A robot thumb swings through 90° on an upright steel shaft, 3 h6, hardened and ground. The shaft is fixed in the thumb's bracket, which is 11 mm high. Above and below it stand two aluminium lugs, each 3.2 mm thick with a reamed 5 mm hole. Their inner faces are 12.2 mm apart, with the bracket midway.

Design the bearing for one lug; the same piece must serve both. It guides the shaft and also keeps the bracket from rubbing on the lug, with as little up-and-down play as is practical.

Radial load is 85 N at most, at slow speed. Along the shaft it carries the thumb and what it lifts, about 10 N. Grease is allowed; rooms are dry. The shaft is pushed in last, from outside the lugs. Yearly need: 800.

There is 0.6 mm between bracket and lug on each side. A plain bush in the lug and a separate 0.5 mm washer would fit, but would leave 0.1 mm of play a side, and both washers would have to be held in line while the shaft is pushed in. One turned brass bush with a thin flange does both jobs.

The flange is 0.55 mm thick and 7 mm across, which leaves 0.05 mm of play a side. The body is 3.2 mm long, as thick as the lug, and 5.02 mm across, so it presses into the 5 mm hole. The flange sits on the inner face, where the bracket pushes it against the lug and never out.

The bore is 3.04 mm for the 3 mm shaft. At 85 N over 3 × 3.4 mm the pressure is about 8 MPa, modest for greased brass at this speed. The body's end has a 0.3 mm bevel outside, for pressing in, and a 0.3 mm lead-in inside, because the shaft enters the first bush from there.

CAD program (build123d, mm):

```python
"""Swing bush."""

from build123d import *

PRESS = 0.02
LEAD_IN = 0.3
JOURNAL_RUN = 3.04
SWING_BUSH_D = 5
SWING_BUSH_L = 3.2
SWING_FLANGE_D = 7
SWING_FLANGE_W = 0.55


def spun(*profile):
    """A solid of revolution about Z from (radius, z), closed along the axis."""
    points = [(0, profile[0][1]), *profile, (0, profile[-1][1])]
    points = [p for p, q in zip(points, [None] + points) if p != q]
    return Solid.revolve(Face(Wire.make_polygon([(r, 0, z) for r, z in points])), 360, Axis.Z)


def through(d, length, lead=LEAD_IN):
    """A hole down from z = 0, with a lead-in."""
    return spun((d / 2 + lead, 0), (d / 2, -lead), (d / 2, -length))


def facing(at, way):
    """A place whose Z looks along way."""
    return Location(Plane(at, z_dir=way))


FAR = 150


def swing_bush_profile():
    r = (SWING_BUSH_D + PRESS) / 2
    return [(r - LEAD_IN, -SWING_BUSH_L), (r, LEAD_IN - SWING_BUSH_L), (r, 0), (SWING_FLANGE_D / 2, 0), (SWING_FLANGE_D / 2, SWING_FLANGE_W)]


profile = swing_bush_profile()
bore = JOURNAL_RUN
lead = LEAD_IN

with BuildPart() as part:
    add(spun(*profile))
    with Locations(facing((0, 0, profile[0][1]), (0, 0, -1))):
        add(through(bore, FAR, lead), mode=Mode.SUBTRACT)

result = part.part
```
